An air cylinder in a wafer lifter needs its tube. A greased piston with a nitrile O-ring and a PTFE band runs in it, 16 mm each way for 2.5 million lifts, and requires a bore finished to 20 H8. Both ends enter sockets 24 mm across and 6 mm deep, whose floors lie 32 mm apart. The covers are drawn together against separate spacers, so the tube must seal 5 bar at both ends without being clamped. An air pipe runs alongside, its surface 13 mm from the axis. The yearly quantity is 300.

Two and a half million double strokes of 16 mm add up to 80 km of sliding, too much for bare aluminium. The tube is turned from 6061 and its bore hard anodised.

The coating grows inward, so the bore is honed to 20.03 mm first and closes to 20 H8. It is polished to Ra 0.2 afterwards, because a rough hard coat would wear the seals.

The length is 31.9 mm between floors 32 mm apart, and the outside 23.9 mm in 24 mm sockets. The tube therefore floats and the spacers alone set the distance. A groove near each end, 1.3 mm wide and 22.4 mm across, takes a 22 x 1 O-ring and squeezes it by 20%. The wall is thinnest there, 1.18 mm, where 5 bar gives 0.5 x 10 / 1.18 = 4 MPa. Chamfers of 0.5 mm lead the piston seal into the bore.

The model, in CadQuery:

```python
"""Barrel."""

import cadquery as cq

BORE = 20
LEAD = 0.3  # chamfer round the outside of each end
BORE_COAT = 0.03
BARREL_D = 24
BARREL_L = 32
SEAL_GROOVE_W = 1.3
SEAL_GROOVE_H = 0.8
SEAL_GROOVE_IN = 2
TUBE_PLAY = 0.1  # barrel and pipe float on their O-rings
SEAL_STARTS = (SEAL_GROOVE_IN, BARREL_L - SEAL_GROOVE_IN - SEAL_GROOVE_W)


def sealed_tube(outside, bore):
    """A tube with an O-ring groove near each end."""
    rim = outside - TUBE_PLAY
    lead = 0.5
    tube = (
        cq.Workplane("XY", origin=(0, 0, 0.05))
        .circle(rim / 2)
        .circle(bore / 2)
        .extrude(BARREL_L - 2 * 0.05)
        .edges("%CIRCLE")
        .edges(cq.selectors.RadiusNthSelector(-1))
        .chamfer(LEAD)
        .edges("%CIRCLE")
        .edges(cq.selectors.RadiusNthSelector(0))
        .chamfer(lead)
    )
    for z in SEAL_STARTS:
        groove = (
            cq.Workplane("XY", origin=(0, 0, z))
            .circle(outside / 2 + 1)
            .circle(outside / 2 - SEAL_GROOVE_H)
            .extrude(SEAL_GROOVE_W)
        )
        tube = tube.cut(groove)
    return tube


result = sealed_tube(BARREL_D, BORE + BORE_COAT)
```
